We need the piece at the back of a server case that locates the expansion cards and the main board's I/O shield. Datum: middle of the case's width, underside of its 1 mm floor, inner face of the rear wall.

- Card brackets stand 18.5 mm forward of the datum face, eight of them, the first at x = -59.2, the rest every 20.32 to the left.
- Each bracket hooks over a shelf at z = 126 and takes an M3 screw 9.2 right of its centre and 5.1 behind its plane. Its tongue, 10.2 wide and 0.86 thick, ends at z = 6 and must be held.
- Each card's connectors need 12.06 x 88.9 clear.
- The I/O shield snaps into 158.75 x 44.45, centred at x = 32.4, z = 36, in sheet 0.94 to 1.32 thick.
- The rear wall is open from x = -213 to 118, z = 12 to 62, and up to z = 125 left of x = -42.
- Blind rivets 3.2 x 6 hold the piece. The rear wall has them at z = 7.5 (x = -203, -49, 100), z = 68 (x = 9, 100) and z = 131.5 (x = -202, -131, -60); the floor has them 7.5 forward of the datum face, at x = -190, -70 and 60.
- Two more such rivets enter from the case's left side, whose outer face is at x = -220. They sit 6.5 forward of the datum face, at z = 13 and 82, and are pulled with the piece in place, so they need room.

4,000 a year.

The I/O shield settles the sheet: 1.0 mm galvanised steel lies inside its range. At 4,000 a year the frame is turret-punched and folded, with no dedicated press tool.

The face stands in the bracket plane, and returns run back to the rear wall and floor, so the frame is a shallow box that closes the wall's window. Its upper return is the shelf. Drawn collars there give the M3 screws 2.1 mm of thread, about four turns, where the bare sheet gives two.

The slot openings are 14 x 100, which clears the connector zone and leaves 6.3 mm webs. Webs that long and narrow bend easily, so each of the seven between slots has a rib 0.8 high, pressed toward the rear, away from the brackets.

Below each slot a small bridge is pushed out toward the board. It leaves a 1.4 mm gap, into which the 0.86 mm tongue drops.

CAD program (FreeCAD, mm):

```python
"""Slot frame. x and z are the brief's; y runs back from the case's front, so the datum face lies at y = 482.5."""

import FreeCAD as App
import Part
from FreeCAD import Vector

DEPTH = 485
T = 1  # sheet thickness and inside bend radius
H, R = T / 2, 2 * T  # from a face to the sheet's middle; outside bend radius
REAR = DEPTH - T - H
COLLAR = 1.1  # height of a drawn M3 collar
HOLE = 3.4  # for 3.2 mm rivets
SLOT_Y, SHELF, SLOT_PITCH, SLOT_SCREW = 464, 126, 20.32, (9.2, 5.1)
SLOT_OPENING, OPENING_Z = (14, 100), 71  # clears a PCIe card's connector zone of 12.06 x 88.9; it ends short of the shelf's bend
SLOT_X = [-59.2 - i * SLOT_PITCH for i in range(8)]
IO_SHIELD, IO_SHIELD_AT = (158.75, 44.45), (32.4, 36)  # ATX rear I/O opening
RECESS_X, RECESS_Z = (-213, -42, 118), (12, 62, SHELF - T)
RIB, TONGUE_BRIDGE = dict(l=96, w=2.4, h=0.8), dict(l=16, w=3, h=2.4)

SIDE_RIVETS = [(476, z) for z in (13, 82)]
FLOOR_RIVETS = [(x, 475) for x in (-190, -70, 60)]
SLOT_RIVETS = [(x, z) for z, row in ((7.5, (-203, -49, 100)), (68, (9, 100)), (131.5, (-202, -131, -60))) for x in row]
SLOT_SCREWS = [(x + SLOT_SCREW[0], SLOT_Y + SLOT_SCREW[1]) for x in SLOT_X]
RIBS = [(69, x + SLOT_PITCH / 2) for x in SLOT_X[1:]]
TONGUE_BRIDGES = [(x, SLOT_Y, 9) for x in SLOT_X]


def across(axis, span):
    """The placement from which an extrusion fills the span of the axis."""
    return {
        "x": App.Placement(Vector(span[0], 0, 0), App.Rotation(Vector(1, 1, 1), 120)),
        "y": App.Placement(Vector(0, span[1], 0), App.Rotation(Vector(1, 0, 0), 90)),
        "z": App.Placement(Vector(0, 0, span[0]), App.Rotation()),
    }[axis]


def fold(axis, span, *points):
    """Sheet whose middle follows the points, over a span of the axis. Its bends are square."""
    up = Vector(0, 0, 1)
    middle = [Vector(p[0], p[1], 0) for p in points]
    edges, tips = [], []
    for path in (middle, middle[::-1]):  # out along one face, back along the other
        ways = [(b - a).normalize() for a, b in zip(path, path[1:])]
        start = path[0] - up.cross(ways[0]) * H
        if tips:
            edges.append(Part.makeLine(tips[-1], start))
        tips.append(start)
        for corner, u, v in zip(path[1:], ways, ways[1:]):
            centre = corner + (v - u) * (T + H)
            radius = T + H + up.cross(u).dot(v) * H
            a, b = centre - v * radius, centre + u * radius
            edges.append(Part.makeLine(start, a))
            edges.append(Part.Arc(a, centre + (u - v).normalize() * radius, b).toShape())
            start = b
        tips.append(path[-1] - up.cross(ways[-1]) * H)
        edges.append(Part.makeLine(start, tips[-1]))
    edges.append(Part.makeLine(tips[-1], tips[0]))
    sheet = Part.Face(Part.Wire(edges)).extrude(Vector(0, 0, span[1] - span[0]))
    sheet.Placement = across(axis, span)
    return sheet


face, back = SLOT_Y + H, REAR - T - H
(left, step, right), (sill, low, high) = RECESS_X, RECESS_Z

frame = fold("x", (left, right - T), (back, sill), (back, T + H), (face, T + H), (face, low - T)).multiFuse([
    fold("x", (left, step - T), (face, sill), (face, high + H), (back, high + H), (back, high + 10)),
    fold("x", (step + T, right - T), (face, sill), (face, low + H), (back, low + H), (back, low + 12)),
    fold("y", (SLOT_Y + R + T, REAR - R - R), (step - 2 * R, high + H), (step + H, high + H), (step + H, low + R)),
    fold("z", (T + R + T, high - R), (left + R, face), (left - T - H, face), (left - T - H, back - T)),
    fold("z", (T + R + T, low - R), (right - 2 * R, face), (right + H, face), (right + H, back - T)),
]).removeSplitter()

# I/O shield and slot openings
openings = [(IO_SHIELD, IO_SHIELD_AT)] + [(SLOT_OPENING, (x, OPENING_Z)) for x in SLOT_X]
frame = frame.cut([
    Part.makeBox(w, 2 * T, h, Vector(x - w / 2, face - T, z - h / 2))
    for (w, h), (x, z) in openings
])

# rivet holes
frame = frame.cut([
    Part.makeCylinder(HOLE / 2, 2 * T, Vector(x, back - T, z), Vector(0, 1, 0)) for x, z in SLOT_RIVETS
])
frame = frame.cut([Part.makeCylinder(HOLE / 2, 2 * T, Vector(x, y, H)) for x, y in FLOOR_RIVETS])
side = left - T - H
frame = frame.cut([
    Part.makeCylinder(5 / 2, 2 * T, Vector(side - T, y, z), Vector(1, 0, 0)) for y, z in SIDE_RIVETS
])  # room for the side rivets before they are pulled

# drawn collars for the slot screws
collars = [Vector(x, y, SHELF - T - COLLAR) for x, y in SLOT_SCREWS]
frame = frame.multiFuse([Part.makeCylinder((3 + T) / 2, T + COLLAR, p) for p in collars])
frame = frame.cut([Part.makeCylinder(3 / 2, T + COLLAR, p) for p in collars])

# ribs between the slots, hollowed one thickness lower
l, w, h = RIB["l"], RIB["w"], RIB["h"]
z = -(l - w) / 2
section = Part.Face(Part.makePolygon([
    Vector(-w / 2 - h, 0, z), Vector(w / 2 + h, 0, z), Vector(w / 2, h, z), Vector(-w / 2, h, z),
    Vector(-w / 2 - h, 0, z),
]))
half = Part.Face(Part.makePolygon([
    Vector(0, 0, z), Vector(w / 2 + h, 0, z), Vector(w / 2, h, z), Vector(0, h, z), Vector(0, 0, z),
]))
end = half.revolve(Vector(0, 0, z), Vector(0, 1, 0), 180)
rib = section.extrude(Vector(0, 0, l - w)).multiFuse([
    end, end.rotated(Vector(0, 0, 0), Vector(0, 1, 0), 180),
]).removeSplitter()
ribs = [rib.translated(Vector(x, SLOT_Y + T, z)) for z, x in RIBS]
frame = frame.multiFuse(ribs).cut([r.translated(Vector(0, -T, 0)) for r in ribs])

# bridges for the brackets' tongues, hollowed one thickness lower
l, w, h = TONGUE_BRIDGE["l"], TONGUE_BRIDGE["w"], TONGUE_BRIDGE["h"]
bridge = Part.Face(Part.makePolygon([
    Vector(-l / 2, 0, -w / 2), Vector(-l / 2 + h, -h, -w / 2), Vector(l / 2 - h, -h, -w / 2), Vector(l / 2, 0, -w / 2),
    Vector(-l / 2, 0, -w / 2),
])).extrude(Vector(0, 0, w))
bridges = [bridge.translated(Vector(*place)) for place in TONGUE_BRIDGES]
frame = frame.multiFuse(bridges).cut([b.translated(Vector(0, T, 0)) for b in bridges])

result = frame.removeSplitter()
Part.show(result)
```
